- Closes the underside of a bench machine's base, so that no 12 mm finger reaches the belt drive inside. It comes off to tension the belt.
- Datum: the middle of the base, x along its length.
- Base walls: their inner faces form a 419 x 244 mm rectangle with corners cut at 45° by 38 mm.
- Seats: four corner plates, level with the walls' lower edges, each covering the corner beyond x = 122.5 and y = 70 mm.
- Threads: M5 at (±152.5, ±78), out of place by up to 0.7 mm after welding. Button heads are 9.5 mm across.
- Feet: 50 mm across, at (±152.5, ±113); they stay on while the cover is removed.
- Height: 21 mm from seats to bench.
- Load: its own weight and handling. Splashes from the bench.
- 200 a year.

It has to come off past the feet, so the outline is a cross: 417 x 169 mm along the base and 253 x 242 mm across it. That leaves 1 mm to the walls and at least 1 mm to each foot. The corner notches open nothing, because the corner plates lie behind them.

Laser-cut stainless 304 suits the wet bench and needs no paint. At 2 mm the sheet weighs about 1.4 kg, easily held up with one hand while the screws go in. It stays flat, with no folds, and its corners are rounded by 2 mm.

Welding scatters the threads, so the holes are 6.6 mm for M5 screws. That allows 0.8 mm in any direction, and the 9.5 mm heads still cover them. The web from hole to edge is 3.2 mm, more than the sheet's thickness.

CAD program (OpenSCAD, mm):

```openscad
// Cover. The middle of the base is at x = BASE_X, not at the origin; z = 0 is the cover's underside.

$fn = 96;

BASE_L = 425;
BASE_W = 250;
BASE_CUT = 40;
SHEET = 3;
BASE_X = BASE_L / 2 - 95;  // middle of the base; the origin is 95 mm in from the base's end
FOOT_D = 50;
FOOT_X = 152.5;
COVER_T = 2;
COVER_GAP = 1;
COVER_SCREW_Y = 78;
COVER_HOLE = 6.6;  // its holes take up the scatter of the welded corner plates
COVER_SCREWS = [for (sx = [-1, 1], sy = [-1, 1]) [BASE_X + sx * FOOT_X, sy * COVER_SCREW_Y]];

module outline() {
    translate([BASE_X, 0]) {
        square([BASE_L - 2 * (SHEET + COVER_GAP), BASE_W - 2 * BASE_CUT - COVER_GAP], center = true);
        square([2 * (FOOT_X - COVER_GAP) - FOOT_D, BASE_W - 2 * (SHEET + COVER_GAP)], center = true);
    }
}

// rounds the outer and the inner corners of a profile
module fillet(r) {
    offset(r = -r) offset(r = 2 * r) offset(delta = -r) children();
}

linear_extrude(COVER_T)
    difference() {
        fillet(COVER_T) outline();
        for (p = COVER_SCREWS)
            translate(p) circle(d = COVER_HOLE);
    }
```
